Under the tail of a toy spider, a bowl closes the abdomen from below; it slides on from behind after the frame above it is already in place. The floor plate's tail, 41 to 42 mm wide and ending at y = 69.6, stays visible in its underside, and two posts on that plate, at (±16.5, 65) with tops at z = 8.5, offer holes for 2.3 mm screws driven from above (mm from the middle of the plate's underside, y rearward, z up). Its rim meets the back shell at z = 34, it must stay behind y = 51 and inside x = ±40 to let the rear legs swing, it carries no load beyond knocks and a child's grip, and the yearly need is 50,000.

The bowl widens steadily from its bottom to the rim, so it draws from a simple mould. I make it in ABS with a 1.5 mm wall. The rim reaches y = 85 and is about 73 mm wide at its front, inside the legs' limit.

The front is left open, so the shell can slide forward over the tail. The bottom is notched to the plate's outline with 0.3 mm to spare at the plate's underside and 0.2 mm at its top. Round the notch a wall 1.6 mm thick rises and stiffens the cut edge. The notch's sides lean 3.2°, since the two halves of the mould shut on each other there.

At the top of that wall two lugs, 1.6 mm thick, lie on the plate's posts and have 2.6 mm holes for the screws. The screws pull the shell down onto the posts, so no fastener shows from below.

Inside corners have a radius of 0.75 mm, half the wall, where a knock would start a crack. The lugs' roots on the notch's wall have it too, underneath and at their edges: every knock passes through them to the screws, and sharp corners would invite a crack there. The posts stand 1.2 mm from the wall, so the radius clears them by about 0.5 mm. The lugs' rear corners are rounded to end within the wall, since square ones would stand 0.7 mm out over the trough behind it, where the mould couldn't draw.

The model, in FreeCAD:

```python
"""Belly shell."""

import math
import FreeCAD as App
import Part
from FreeCAD import Vector

SHUT_OFF = 3.2  # the lean of an edge or a blade where the halves of a mould shut on each other
ROOT_R = 0.75
SCREW_HOLE = 2.6
LUG = 1.6
BELLY_POSTS = [(-16.5, 65), (16.5, 65)]
POST_TOP = 8.5
SHELL_WALL = 1.5
RIM_Z = 34
ABDOMEN = [(18, 17.5, 30), (38.6, 22.2, 4), (35.2, 69.3, 14), (18.8, 82.2, 10), (0, 85.4, 50)]
BELLY_FRONT = 52.5
BELLY = [(0.5, [(24.4, 39), (23.4, 68.3, 3), (20.5, 71.8, 2.5), (0, 72.1, 90)]),
         (4, [(27.6, 39), (26.4, 67.7, 7), (18.7, 74.3, 3), (0, 74.9, 90)]),
         (11, [(31.8, 39), (30, 67.6, 11), (16.6, 78.3, 3), (0, 79.4, 80)]),
         (22, [(35.7, 39), (33.4, 68.3, 13), (16.6, 81.2, 5), (0, 83.5, 60)]),
         (RIM_Z, [(37.4, 39), *ABDOMEN[2:]])]


def outline(corners, z):
    """A wire at height z round the corners (x, y) or (x, y, radius)."""
    spots = [Vector(c[0], c[1], z) for c in corners]
    bends = []
    for k, here in enumerate(spots):
        radius = corners[k][2] if len(corners[k]) > 2 else 0
        if not radius:
            bends.append((here, here, here))
            continue
        a = (spots[k - 1] - here).normalize()
        b = (spots[(k + 1) % len(spots)] - here).normalize()
        half = a.getAngle(b) / 2
        reach = radius / math.tan(half)
        middle = here + (a + b).normalize() * (radius * (1 / math.sin(half) - 1))
        bends.append((here + a * reach, middle, here + b * reach))
    edges = []
    for (start, middle, end), following in zip(bends, bends[1:] + bends[:1]):
        if start != end:
            edges.append(Part.Arc(start, middle, end).toShape())
        edges.append(Part.LineSegment(end, following[0]).toShape())
    return Part.Wire(edges)


def mirrored(half):
    return half + [(-c[0], *c[1:]) for c in reversed(half) if c[0]]


def inset(corners, by):
    """The same counterclockwise outline, moved inward."""
    spots = [Vector(c[0], c[1], 0) for c in corners]
    moved = []
    for k, here in enumerate(spots):
        a = (here - spots[k - 1]).normalize()
        b = (spots[(k + 1) % len(spots)] - here).normalize()
        shift = (a + b) * (by / (1 + a.dot(b)))
        convex = a.cross(b).z > 0
        moved.append((here.x - shift.y, here.y + shift.x,
                      *(max(r - by if convex else r + by, 0.4) for r in corners[k][2:])))
    return moved


def inside_corners(shape, where=lambda point: True):
    """The sharp inside edges of a shape whose middle lies where asked."""
    found = []
    for edge in shape.Edges:
        faces = shape.ancestorsOfType(edge, Part.Face)
        middle = edge.discretize(3)[1]
        if len(faces) != 2 or not where(middle):
            continue
        first, second = (face.normalAt(*face.Surface.parameter(middle)) for face in faces)
        if first.cross(second).Length > 0.3:
            # Only at an inside edge does this step lead into the material
            step = (first - second).normalize() * 0.05
            if shape.isInside(middle + step, 1e-4, False):
                found.append(edge)
    return found


def bowl(wall=0.0):
    """The abdomen's underside; with wall, the room inside."""
    sections = []
    for k, (z, half) in enumerate(BELLY):
        (z0, below), (z1, above) = BELLY[max(k - 1, 0)], BELLY[min(k + 1, len(BELLY) - 1)]
        lean = math.atan2(above[0][0] - below[0][0], z1 - z0)
        corners = inset(mirrored(half), wall * math.cos(lean)) if wall else mirrored(half)
        rim = outline(corners, z + wall * math.sin(lean))
        if wall == SHELL_WALL:  # the inside is one smooth face, so that a fillet runs all along the trough round the plate's tail
            back = Part.Wire(rim.Edges[:-1])
            points = sorted(back.discretize(Number=33), key=lambda p: math.atan2(p.x, p.y - 30))
            curve = Part.BSplineCurve()
            curve.interpolate(Points=points, Parameters=[float(n) for n in range(33)])
            rim = Part.Wire([curve.toShape(), Part.LineSegment(points[-1], points[0]).toShape()])
        sections.append(rim)
    return Part.makeLoft(sections, True, False, False, 8)


def tail_notch(wall=0.0):
    """Fits round the plate's tail."""
    top = POST_TOP + LUG
    flare = 50.6 + 0.75 * wall
    corners = inset(mirrored([(30, 45), (30, flare), (21.5, flare + 0.4, 4.7), (20.7, 69.9, 2.7)]), -wall)
    narrowed = inset(corners, top * math.tan(math.radians(SHUT_OFF)))
    return Part.makeLoft([outline(corners, 0), outline(narrowed, top)], True, True)


def belly_front():
    corners = [(30, -1), (BELLY_FRONT - 0.6, -1), (BELLY_FRONT, RIM_Z + 1), (30, RIM_Z + 1), (30, -1)]
    profile = Part.makePolygon([Vector(-45, y, z) for y, z in corners])
    return Part.Face(profile).extrude(Vector(90, 0, 0))


def make_belly():
    belly = bowl().cut(bowl(SHELL_WALL))
    belly = belly.fuse(tail_notch(1.6).common(bowl(SHELL_WALL / 3))).removeSplitter()
    belly = belly.cut(tail_notch()).cut(belly_front()).removeSplitter()
    belly = belly.makeFillet(ROOT_R, inside_corners(belly))
    for x, y in BELLY_POSTS:
        s = math.copysign(1, x)
        lug = outline([(x - 3.2 * s, y - 3.2, 2.5), (s * 21.6, y - 3.2), (s * 21.4, 70.2, 3), (x - 3.2 * s, 70.4)], POST_TOP)
        belly = belly.fuse(Part.Face(lug).extrude(Vector(0, 0, LUG))).removeSplitter()
        belly = belly.cut(Part.makeCylinder(SCREW_HOLE / 2, 12 - POST_TOP, Vector(x, y, POST_TOP)))
    # The lugs' roots on the notch's wall
    roots = inside_corners(belly, lambda p: abs(p.x) < 21 and POST_TOP - 0.1 < p.z < POST_TOP + LUG)
    return belly.makeFillet(ROOT_R, roots)


result = make_belly()
Part.show(result)
```
